The turning part of a hob valve sets an 18,400 BTU/h flame. 4,000 a year.

z runs along the axis toward the cook; the body's front face is z = 0.
- Body: ground bore, taper 1:6, 14 mm at z = -8 to 10.1 mm at z = -31.5, parallel in front. A 5 mm inlet meets it from below at z = -23; the outlet is a 6 mm passage behind.
- Stem: an 11 mm head ending at z = 2, carrying a 3 mm cross pin at z = 5.5 that must turn the plug. With the valve shut, the pin points straight up, away from the inlet. The stem slides back 3 mm, and the plug stops it there.
- Spring behind the head: 10 mm outside, 10.5 mm long as fitted.
- Low-flame screw on the axis, reached from the front: M4 x 0.5 with a 6 mm head and O-ring, reaching 13 mm forward of its seat, and a needle of 10° a side closing a 1.5 mm seat.
- The cover leaves 14.3 mm in front, up to z = 9.

Turned anticlockwise: shut at 0, full at 90°, then falling steadily to the screw's flow alone at 225°. It must seal and hold its setting for years.

Brass C360 turns and drills cleanly and runs well on a greased taper. I turn the plug from bar, cut its ports, then grind the taper last and lap it to its body. It seats on a thin film of grease, and the spring keeps it there.

At 90 degrees a 4 mm cross port opens the inlet to the 5 mm bore. From that port a groove 1.2 mm wide runs round the taper. Its floor is an arc set 1.8 mm off centre, so it grows shallower and vanishes near 200 degrees, and the 5 mm inlet loses it just before 225: the flame can only fall. A slitting cutter makes it in one pass.

At low, a flat leads gas to a 1.2 mm hole, past the needle and into the bore. The screw's thread and 6 mm sealing bore lie on the axis, in reach of a screwdriver.

The front is hollow, 11.2 mm, for spring and stem head. A slot 3.2 mm wide takes the pin, and its floor at z = 1 stops the push after 3 mm.

The model, in CadQuery:

```python
"""Large valve plug. From the high port a groove tapers out to nothing; at low only the bypass is left, from the flat past the needle to the bore."""

from math import cos, radians, sin, tan
import cadquery as cq

GROOVE = 1.2
TAPER_D = 14
TAPER = 1 / 6
TAPER_FROM = -8
GREASE = 0.02
PORT_Z = -23
PLUG_D, PLUG_TOP, PLUG_END, PLUG_BORE, PLUG_BORE_Z, SPRING_BORE, SPRING_Z = 13.6, 7, -29.5, 5, -21, 11.2, -8.5
HIGH = 90
PUSH = 3
HIGH_PORT = 4
GROOVE_Z, GROOVE_R, GROOVE_OFFSET, GROOVE_END, GROOVE_ARC, CUTTER_D = PORT_Z - 1, 4, 1.8, 215, 125, 10  # its floor is an eccentric arc
FEED_Z, FEED_W, FEED_R, FEED_ANGLE, LOW_PORT, LOW_PORT_Z = PORT_Z + 1, 4, 4.5, 185, 1.2, -19.3  # flat and port that feed the bypass
NEEDLE_Z = -20
NEEDLE_SEAT = 1.5
BYPASS_D = 4
BYPASS_PITCH = 0.5
BYPASS_TAP_Z = -18.2
BYPASS_BORE = 6
BYPASS_BORE_Z = -13.5
PIN_D = 3
PIN_Z = 5.5
PIN_SLOT = 3.2
ON = (True, True, False)


def slope(angle):
    return tan(radians(angle))


def polar(r, angle):
    return r * cos(radians(angle)), r * sin(radians(angle))


def turned(*points):
    """A body of revolution about z through (r, z) points."""
    return cq.Workplane("XZ").polyline(points).close().revolve(360, (0, 0, 0), (0, 1, 0))


def taper_d(z):
    return TAPER_D + (z - TAPER_FROM) * TAPER


def plug_profile():
    """(r, z) of the plug's outside from its small end; the taper lies on a film of grease."""
    shoulder = TAPER_FROM + (PLUG_D + GREASE - TAPER_D) / TAPER
    return [((taper_d(PLUG_END) - GREASE) / 2, PLUG_END), (PLUG_D / 2, shoulder), (PLUG_D / 2, PLUG_TOP)]


def facing(angle):
    """The direction on the plug that meets the inlet, which lies toward -y, at that angle of the knob."""
    return 270 - angle


def groove_cutter():
    """The sweep of the round cutter along its arc, with round ends."""
    start = facing(GROOVE_END)
    middle, end = start + GROOVE_ARC / 2, start + GROOVE_ARC
    inner, outer = GROOVE_R, GROOVE_R + CUTTER_D
    (sx, sy), (ex, ey) = polar(GROOVE_PATH, start), polar(GROOVE_PATH, end)
    (sdx, sdy), (edx, edy) = polar(CUTTER_D / 2, start - 90), polar(CUTTER_D / 2, end + 90)
    return (
        cq.Workplane("XY", origin=(*GROOVE_CENTRE, GROOVE_Z))
        .moveTo(*polar(inner, start))
        .threePointArc(polar(inner, middle), polar(inner, end))
        .threePointArc((ex + edx, ey + edy), polar(outer, end))
        .threePointArc(polar(outer, middle), polar(outer, start))
        .threePointArc((sx + sdx, sy + sdy), polar(inner, start))
        .close()
        .extrude(GROOVE / 2, both=True)
    )


PLUG_PORTS = [(facing(HIGH), PORT_Z, HIGH_PORT), (facing(FEED_ANGLE), LOW_PORT_Z, LOW_PORT)]
GROOVE_CENTRE, GROOVE_PATH = polar(GROOVE_OFFSET, facing(GROOVE_END)), GROOVE_R + CUTTER_D / 2

core = (BYPASS_D - BYPASS_PITCH) / 2
plug = turned(
    (PLUG_BORE / 2, PLUG_END), *plug_profile(), (SPRING_BORE / 2, PLUG_TOP), (SPRING_BORE / 2, SPRING_Z),
    (BYPASS_BORE / 2 + 0.3, SPRING_Z), (BYPASS_BORE / 2, SPRING_Z - 0.3 / slope(30)), (BYPASS_BORE / 2, BYPASS_BORE_Z),
    (BYPASS_D / 2, BYPASS_BORE_Z), (BYPASS_D / 2, BYPASS_TAP_Z), (core, BYPASS_TAP_Z), (core, NEEDLE_Z),
    (NEEDLE_SEAT / 2, NEEDLE_Z), (NEEDLE_SEAT / 2, PLUG_BORE_Z), (PLUG_BORE / 2, PLUG_BORE_Z),
)

pin_slot = (
    cq.Workplane("XY", origin=(0, 0, PIN_Z - PUSH - PIN_D / 2))
    .box(PIN_SLOT, 2 * PLUG_D, PLUG_TOP, centered=ON)
)
feed_flat = (
    cq.Workplane("XY", origin=(FEED_R + 2, 0, FEED_Z))
    .box(4, PLUG_D, FEED_W, centered=ON)
    .rotate((0, 0, 0), (0, 0, 1), facing(FEED_ANGLE))
)
plug = plug.cut(pin_slot).cut(groove_cutter()).cut(feed_flat)

for angle, z, d in PLUG_PORTS:
    across = cq.Plane(origin=(0, 0, z), xDir=(0, 0, 1), normal=(*polar(1, angle), 0))
    plug = plug.cut(cq.Workplane(across).circle(d / 2).extrude(PLUG_D))

result = plug
```
